- Connects a linear servo to the looped end of a 0.25 mm aramid cord that closes a small gripper jaw. The servo sets the jaw's angle through it, so it must not stretch noticeably.
- Servo end: an eye 1.2 mm thick and 3.6 mm wide, with a 1.1 mm hole; 1.25 mm of material lies beyond the hole.
- Pull: 7 N in a grip, 10 N at the servo's rating, 15 N at stall; never a push.
- The line of pull runs from the eye's centre to the cord and may swing a few degrees.
- With the servo fully out, a plate stands 25.1 mm ahead of the eye's centre. The link must not reach it.
- The cord is hooked on and off by hand when the gripper is changed.
- 10 a year, dry room.

A straight wire with a hook at each end is stiff in tension, and it opens without tools. It is bent from 0.8 mm hard stainless spring wire, which enters the 1.1 mm eye with 0.3 mm of play.

The hooks are bent to a 1.6 mm radius on the wire's centre. That leaves 2.4 mm inside, room for the eye's rim. Each hook turns 10° past a half circle, and a crank then brings the shank back onto the line of pull, so the link hangs straight. A 3 mm tail keeps the hook from slipping out; the link is put in crosswise and swung into line.

At 10 N the side of the hook sees 10 x 1.6 / 0.050 = 320 MPa in bending, modest for hard spring wire.

The link is 24 mm between the crowns' centres. With half a wire and the play in the eye it reaches 24.6 mm, short of the plate.

The model, in CadQuery:

```python
"""Cord link. A straight wire with a hook at each end. Its origin is the crown of the hook that hangs in the servo's eye."""

import math
import cadquery as cq

LINK_WIRE, LINK_LONG, LINK_BEND, LINK_SLANT, LINK_TAIL = 0.8, 24, 1.6, 10, 3        # it swings into its eye, and stays short of the plate ahead over the whole stroke
LINK_NECK = LINK_BEND * (2 * math.cos(math.radians(LINK_SLANT)) - 1) / math.sin(math.radians(LINK_SLANT))      # brings the shank into the line of pull

across, along = math.cos(math.radians(LINK_SLANT)), math.sin(math.radians(LINK_SLANT))
hook = (LINK_BEND * across, LINK_BEND * (1 + along))
neck = (hook[0] - LINK_NECK * along, hook[1] + LINK_NECK * across)
crank = (0, neck[1] + LINK_BEND * along)

half = (
    cq.Workplane("XZ")
    .moveTo(-LINK_BEND, LINK_BEND + LINK_TAIL)
    .lineTo(-LINK_BEND, LINK_BEND)
    .threePointArc((0, 0), hook)
    .lineTo(*neck)
    .tangentArcPoint(crank, relative=False)
    .lineTo(0, LINK_LONG / 2)
    .wire()
)

link = (
    cq.Workplane("XY", origin=(-LINK_BEND, 0, LINK_BEND + LINK_TAIL))
    .circle(LINK_WIRE / 2)
    .sweep(half)
    .mirror("XY", (0, 0, LINK_LONG / 2), union=True)
)

result = link
```
